The link plate at each end of a bellows pump moves inside a cast hood. The hood's open end needs a cover that keeps out acid splashes and fumes and comes off for service. One design must fit both ends: 1,200 a year.

Datum: the cover's underside, z outward, centred on the shaft.
- Hood rim: round-ended, 59 x 191 mm.
- Gasket: closed-cell foam, 61 x 193 mm, squeezed evenly.
- Screws: six M4 with 8 mm heads, at (±25, ±35) and (0, ±91).
- Moving parts at the end of travel: shaft tip, 10 mm across, to z 10; its nut, 18.5 mm across, to z 8.4; two 10 mm screw heads at y ±75, to z 4.6.
- No pressure; room temperature.

Polypropylene withstands the acid fumes without a coat. At 1,200 alike a year, a plain two-plate mould is reasonable, provided the shape has no undercuts.

The crown is 15 mm high with a 2.5 mm wall, so its inside lies at z 12.5 and clears the shaft tip by 2.5 mm. Its sides have 4° of draft and its top edge is rounded.

The rim is 3 mm thick and 63 x 195 mm, so it overhangs the hood by 2 mm all round and covers the gasket's edge.

The screws lie within the crown's outline. Left there, they would need long bosses or longer screws. Instead the crown has a 10 mm wide notch at each one, and the head sits directly on the rim. The hollow follows the notches, which keeps the wall even and avoids sink marks.

CAD program (CadQuery, mm):

```python
"""End cover."""

from math import copysign, hypot
import cadquery as cq

DRAFT = 1.5
HOOD_W = 59
HOOD_H = 191
SCREW_INSET = 4.5
SCREW_Y = 35
COVER_H, COVER_WALL, COVER_RIM, COVER_LIP, COVER_ROUND, COVER_DRAFT, NOTCH_W = 15, 2.5, 3, 2, 5, 4, 10
CLEARANCE = {4: 4.5, 6: 6.6, 8: 9, 10: 10.5}
SIDE_SCREWS = [(s * (HOOD_W / 2 - SCREW_INSET), y) for s in (-1, 1) for y in (-SCREW_Y, SCREW_Y)]
END_SCREWS = [(0, s * (HOOD_H / 2 - SCREW_INSET)) for s in (-1, 1)]
COVER_PLACES = SIDE_SCREWS + END_SCREWS


def is_notch_rim(edge):
    """Edges where a notch breaks through the crown, without the seams in the notch's own wall."""
    c = edge.Center()
    return c.z > 1 and any(
        hypot(c.x - x, c.y - y) < NOTCH_W and abs(c.x - x if x else c.y - y) > 0.01
        for x, y in COVER_PLACES
    )


def cover_dome(inset):
    """The cover's crown with a notch at each screw; inset by the wall it is the hollow."""
    width = NOTCH_W + 2 * inset
    length = 2 * NOTCH_W + width
    side_notches = (
        cq.Workplane("XY")
        .pushPoints([(x + copysign(NOTCH_W, x), y) for x, y in SIDE_SCREWS])
        .slot2D(length, width)
        .extrude(COVER_H, taper=-DRAFT)
    )
    end_notches = (
        cq.Workplane("XY")
        .pushPoints([(x, y + copysign(NOTCH_W, y)) for x, y in END_SCREWS])
        .slot2D(length, width, 90)
        .extrude(COVER_H, taper=-DRAFT)
    )
    return (
        cq.Workplane("XY")
        .slot2D(HOOD_H + 1 - 2 * inset, HOOD_W + 1 - 2 * inset, 90)
        .extrude(COVER_H - inset, taper=COVER_DRAFT)
        .edges(">Z")
        .fillet(COVER_ROUND - inset)
        .cut(side_notches)
        .cut(end_notches)
        .edges()
        .filter(is_notch_rim)
        .fillet(0.7)
    )


def cover_outside():
    outside = (
        cq.Workplane("XY")
        .slot2D(HOOD_H + 2 * COVER_LIP, HOOD_W + 2 * COVER_LIP, 90)
        .extrude(COVER_RIM, taper=DRAFT)
        .edges(">Z")
        .fillet(0.8)
        .union(cover_dome(0))
    )
    ledge = outside.faces("|Z").sort(lambda f: f.Center().z)[1].val()
    return outside.newObject(ledge.innerWires()[0].Edges()).fillet(0.7)


screw_holes = (
    cq.Workplane("XY")
    .pushPoints(COVER_PLACES)
    .circle(CLEARANCE[4] / 2)
    .extrude(COVER_RIM)
)

result = cover_outside().cut(cover_dome(COVER_WALL)).cut(screw_holes)
```
